The panel closes the rear of a dryer's equipment bay, keeps fingers out and lets warm air escape. A chiller inside may draw 360 W. The bay's front and left side are open. The datum is the middle of the bottom edge, x to the right as seen from the machine's front, then height, in mm.

- Frame: 406 wide, with M4 threads at x ±190.5, heights 18, 336 and 654. The welded posts may be 0.7 out of place.
- The hood's wall begins at height 684.
- An electrical box of 3 kg, 202 x 122, hangs on the inner face, centred at (-72, 508). M4 screws enter it at x -165 and 21, heights 457 and 559.
- Seven nuts, 7.9 across, stand 2 proud of its back: at x -31.8 and 15.8, heights 484 and 532; at x -167.5 and -45.5, height 502; and at (-128, 470).
- A chiller latch needs two M3 threads at x 12, heights 45 and 58.
- 40 a year.

Air has to pass and fingers must not, so the panel is flat sheet with 1,027 round holes of 3 mm at 12.7 mm pitch. Together they open 1,027 x 7.07 = 7,260 mm². The field leaves out the area behind the electrical box, where holes would only be covered, and the strip above it, and keeps 8 mm away from the latch's holes.

The holes alone don't cool a chiller. With the bay 20 K warmer than the room, natural draught moves about 0.84 l/s through them, which carries off 0.84 x 1.2 x 20 = 20 W of the 360 W. The rest leaves by the bay's front and left side, which must stay open while a chiller runs.

The sheet is 2 mm 5052 aluminium. It weighs about 1.4 kg, where steel would weigh 4.2 kg on a machine that is pushed by hand. The thickness also suits the box: its seven nuts stand 2 mm proud, so they sink into 9 mm holes and end level with the outside, and the box lies flat.

The six frame holes are 5.5 mm for M4 screws, which takes up the scatter of the welded posts. The latch's two are 4.2 mm, for pressed-in M3 nuts, which hold a latch's pull better than threads cut in 2 mm of aluminium.

A height of 683 mm leaves 1 mm below the hood. A laser cuts outline and holes, the edges are broken, and powder coating finishes it.

The model, in CadQuery:

```python
"""Rear panel. Heights count from the floor: the middle of the bottom edge is at x = 0, z = 128."""

import math
import cadquery as cq

SIDES = (-1, 1)

CLEAR = {3: 3.4, 4: 4.5, 6: 6.6}
WIDE = {4: 5.5, 4.8: 6.6}  # holes that take up the scatter of the welded frame and hood
CLINCH_HOLE = {3: 4.2, 4: 5.4}
FRAME_X = 203
FRAME_TOP = 812
TRAY_Z = 128
POST = 25
POST_X = FRAME_X - POST / 2
PANEL_T, PANEL_CORNER, PANEL_GAP = 2, 2, 1
REAR_SCREW_Z = (146, 464, 782)
VENT_D, VENT_PITCH, VENT_COLUMNS, VENT_ROWS, VENT_Z, VENT_KEEP_OFF = 3, 12.7, 27, 47, 175, 8
CHILLER_LATCH = (12, 162)
LATCH_HOLES = (11, 24)
BOX_W = 202
BOX_H = 122
BOX_NUT_HOLE = 9
BOX = (-72, 636)
BOX_MOUNTS = [(x * 93, y * 51) for x in SIDES for y in SIDES]
RELAY_AT, RELAY_HOLES = ((64, 24), (64, -24)), (-23.8, 23.8)  # pump, chamber heaters
RELAY_SCREWS = [(x + dx, y) for x, y in RELAY_AT for dx in RELAY_HOLES]
DIN_HOLES = [(x * 61, 0) for x in SIDES]
BOX_ROW_AT = (-34.5, -6)
BOX_ROW_SCREWS = [(BOX_ROW_AT[0] + x, BOX_ROW_AT[1] + y) for x, y in DIN_HOLES]
BOX_EARTH = (-56, -38)
BOX_BACK_NUTS = [*RELAY_SCREWS, *BOX_ROW_SCREWS, BOX_EARTH]  # clinched from behind; they lie in holes of the rear panel

box_x, box_z = BOX
latch = [(CHILLER_LATCH[0], CHILLER_LATCH[1] + z) for z in LATCH_HOLES]
grid = [((i - (VENT_COLUMNS - 1) / 2) * VENT_PITCH, VENT_Z + k * VENT_PITCH) for i in range(VENT_COLUMNS) for k in range(VENT_ROWS)]
vents = [(x, z) for x, z in grid if (x > box_x + BOX_W / 2 or z < box_z - BOX_H / 2) and all(math.dist((x, z), hole) > VENT_KEEP_OFF for hole in latch)]
screws = [(x * POST_X, z) for x in SIDES for z in REAR_SCREW_Z]
mounts, nuts = ([(box_x + x, box_z + y) for x, y in places] for places in (BOX_MOUNTS, BOX_BACK_NUTS))
pierced = ((VENT_D, vents), (WIDE[4], screws), (CLEAR[4], mounts), (BOX_NUT_HOLE, nuts), (CLINCH_HOLE[3], latch))

height = FRAME_TOP - PANEL_GAP - TRAY_Z
outline = (
    cq.Workplane("XZ")
    .moveTo(0, TRAY_Z + height / 2)
    .rect(2 * (FRAME_X - PANEL_CORNER), height - 2 * PANEL_CORNER)
    .offset2D(PANEL_CORNER)
)
for d, places in pierced:
    outline = outline.pushPoints(places).circle(d / 2)

result = outline.extrude(-PANEL_T, clean=False)
```
